A wafer spindle and its motor, joined by a toothed belt below, share one plate; 30 are needed a year. From the spin axis, it carries on top a bearing housing (52 mm spigot, four M6 screws on a 92 mm circle) and, at x = -150, a motor with its shaft down (70 mm spigot, four M6 on a 90 mm circle) that must shift 3 mm either way to tension the belt; four M5 posts hang below at x = 0 and -75, y = ±34, and a tube clip takes an M4 screw at (-66, 0). Its two beams run from 43 to 93 mm either side of the axis, with M6 threads at x = -190 and 60, y = ±62, and must return to the same place after service; a wafer 1 mm off centre pulls with 35 N at 238 mm above the plate's top, and the place is dry.

The belt's centre distance and the spindle's position both depend on this plate, so I mill it from solid 6061-T6, with the housing's register and the dowel holes made in one set-up. The place is dry, so anodised aluminium is safe from developer.

It measures 280 x 150 mm and laps each beam by 32 mm. Two 5 mm dowels on a diagonal, 235 mm apart, bring it back to its place; the four corner screws only clamp.

The off-centre wafer gives 35 x 0.238 = 8.3 N m. Between the beams, the section through the bore, the motor's opening and the clip's hole still has 148 mm of width. At 10 mm thick that is 8,300 / 2,470 = 3.4 MPa, so the plate hardly bends. The thickness also gives the housing's M6 screws 10 mm of thread.

The motor's opening and its four screw holes are slots with 6 mm of travel, for tensioning the belt.

CAD program (CadQuery, mm):

```python
"""Spindle plate. Its top lies on z = 0."""

import cadquery as cq

SIDES = (-1, 1)
CLEAR = {3: 3.4, 4: 4.5, 5: 5.5, 6: 6.6}  # clearance holes
SPIN_PLATE, SPIN_PLATE_X, SPIN_PLATE_SCREWS = (280, 150, 10), -65, (250, 124)
DOWEL_HOLE = 4.97
DOWEL_OFF = 100
HOUSING_BOLTS = 92
HOUSING_SPIGOT = (52, 6)
SERVO_X = -150
SERVO_BOLTS = 90
SERVO_SPIGOT = (70, 3)
BELT_TAKE_UP = 6
CHAMBER_POSTS = 68
CLIP_ARM = 16
PLATE_CLIP_X = -82

DOWELS = [(SPIN_PLATE_X - s * DOWEL_OFF, s * SPIN_PLATE_SCREWS[1] / 2) for s in SIDES]

length, w, t = SPIN_PLATE
plate = (
    cq.Workplane("XY")
    .moveTo(SPIN_PLATE_X, 0)
    .rect(length, w)
    .extrude(-t)
    .edges("|Z")
    .fillet(6)
)
plate = (
    plate.moveTo(SPIN_PLATE_X, 0)
    .rect(*SPIN_PLATE_SCREWS, forConstruction=True)
    .vertices()
    .hole(CLEAR[6])
)
plate = plate.pushPoints([(0, 0)]).hole(HOUSING_SPIGOT[0])
plate = plate.polarArray(HOUSING_BOLTS / 2, 45, 360, 4).hole(6)
plate = (
    plate.moveTo(SERVO_X / 4, 0)
    .rect(-SERVO_X / 2, CHAMBER_POSTS, forConstruction=True)
    .vertices()
    .hole(5)
)
plate = plate.pushPoints(DOWELS).hole(DOWEL_HOLE)
plate = plate.pushPoints([(PLATE_CLIP_X + CLIP_ARM, 0)]).hole(4)

spigot = SERVO_SPIGOT[0] + 0.2
plate = (
    plate.center(SERVO_X, 0)
    .slot2D(BELT_TAKE_UP + spigot, spigot)
    .cutBlind(-t)
    .polarArray(SERVO_BOLTS / 2, 45, 360, 4, rotate=False)
    .slot2D(BELT_TAKE_UP + CLEAR[6], CLEAR[6])
    .cutBlind(-t)
)

result = plate
```
